Two motors sit back to back in a robot's hand, with both plugs on top. A hood must cover the plugs and secure the incoming cable.

- Datum: tool axis z, with z = 0 midway between the motors; y up, mm.
- Below: round surfaces 46 across where |z| exceeds 5, and 35 across between them. An M2 threaded insert sits in the narrow part, on top, at z = 2.2.
- Plugs: 11 wide, |z| from 11.2 to 15.5, tops at y = 27. They must not work out. Two 2.2 mm strands join them at x = ±4.1, y = 24.7.
- Incoming cable: flat, 4.5 x 2.2, from above; its 11 x 4.3 plug must be threaded through. It lies on the rear motor's rim near z = −9 and flexes with every wrist movement, which its plug must not feel.
- Keep it low and narrow, because it swings past the wrist.
- 200 a year.

Every millimetre of height costs wrist travel, so the walls are thin: 1.6 mm at the sides and 1.2 mm in the roof. The hood comes to 15 mm wide, 37 mm long and y = 28.7 at the top. Nylon powder printing makes such walls, and the curved saddle underneath, without supports, and PA12 is tough enough for knocks.

The saddle is cut to 46.1 mm and sits on both motors. Inside, the ceiling is at y = 27.5, only 0.5 mm above the plugs, so they can't come out.

A slot of 11.4 x 5.2 mm in the roof passes the cable's plug. Beside it a rib comes down to 1.8 mm above the motor's rim and squeezes the 2.2 mm cable there, so the flexing stops at the rib.

One M2 screw holds the hood. It runs down a 5.2 mm post that stands on the narrow part at y = 17.5, between the two strands. The post takes the clamp force, which would otherwise bend the thin roof.

The part in FreeCAD (millimetres):

```python
"""Plug hood. z = 0 is midway between the motors."""

import FreeCAD as App
import Part
from FreeCAD import Vector

CLEAR = {2: 2.4, 2.5: 2.9, 3: 3.4, 4: 4.5, 5: 5.5}
SUNK_HEAD = 2.24                         # ISO 10642: head over thread diameter
GRIP_W = 4.2
NOTCH_W = 11.4
SMALL_D = 46
LEAD_GRIP = 1.8
SLEEVE_D = 35
HOOD_LENGTH, HOOD_W, HOOD_TOP, HOOD_WALL, HOOD_ROOF, HOOD_CORNER, HOOD_SCREW_Z = 37, 15, 28.7, 1.6, 1.2, 3, 2.2
HOOD_SLOT_Z, HOOD_RIB_Z = (-6.2, -1), (-10.5, -8)  # the rib clamps the incoming cable on the rear motor's rim


def block(xs, ys, zs):
    return Part.makeBox(xs[1] - xs[0], ys[1] - ys[0], zs[1] - zs[0], Vector(xs[0], ys[0], zs[0]))


def rounded_block(xs, ys, zs, radius):
    box = block(xs, ys, zs)
    return box.makeFillet(radius, [e for e in box.Edges if e.BoundBox.YLength > 1])


def rod(d, y0, y1):
    return Part.makeCylinder(d / 2, y1 - y0, Vector(0, y0, HOOD_SCREW_Z), Vector(0, 1, 0))


def countersunk(size, face, far):
    head, clear = SUNK_HEAD * size, CLEAR[size]
    cone = Part.makeCone(head / 2, clear / 2, (head - clear) / 2, Vector(0, face, HOOD_SCREW_Z), Vector(0, -1, 0))
    return rod(clear, far, face).fuse(cone)


end, half = HOOD_LENGTH / 2, HOOD_W / 2

hood = rounded_block((-half, half), (20, HOOD_TOP), (-end, end), HOOD_CORNER)
hood = hood.makeFillet(1, [e for e in hood.Edges if abs(e.CenterOfMass.y - HOOD_TOP) < 1e-4])

inner_x, inner_z = half - HOOD_WALL, end - HOOD_WALL
hood = hood.cut(rounded_block((-inner_x, inner_x), (20, HOOD_TOP - HOOD_ROOF), (-inner_z, inner_z),
                              HOOD_CORNER - HOOD_WALL))
hood = hood.cut(Part.makeCylinder((SMALL_D + 0.1) / 2, HOOD_LENGTH, Vector(0, 0, -end)))

rib = block((-GRIP_W / 2 - 0.5, GRIP_W / 2 + 0.5), (SMALL_D / 2 + LEAD_GRIP, HOOD_TOP - 1), HOOD_RIB_Z)
boss = rod(5.2, SLEEVE_D / 2, HOOD_TOP - 1)
hood = hood.multiFuse([rib, boss]).removeSplitter()

hood = hood.cut(countersunk(2, HOOD_TOP, SLEEVE_D / 2))
hood = hood.cut(block((-NOTCH_W / 2, NOTCH_W / 2), (HOOD_TOP - HOOD_ROOF, HOOD_TOP), HOOD_SLOT_Z))

result = hood.removeSplitter()
Part.show(result)
```
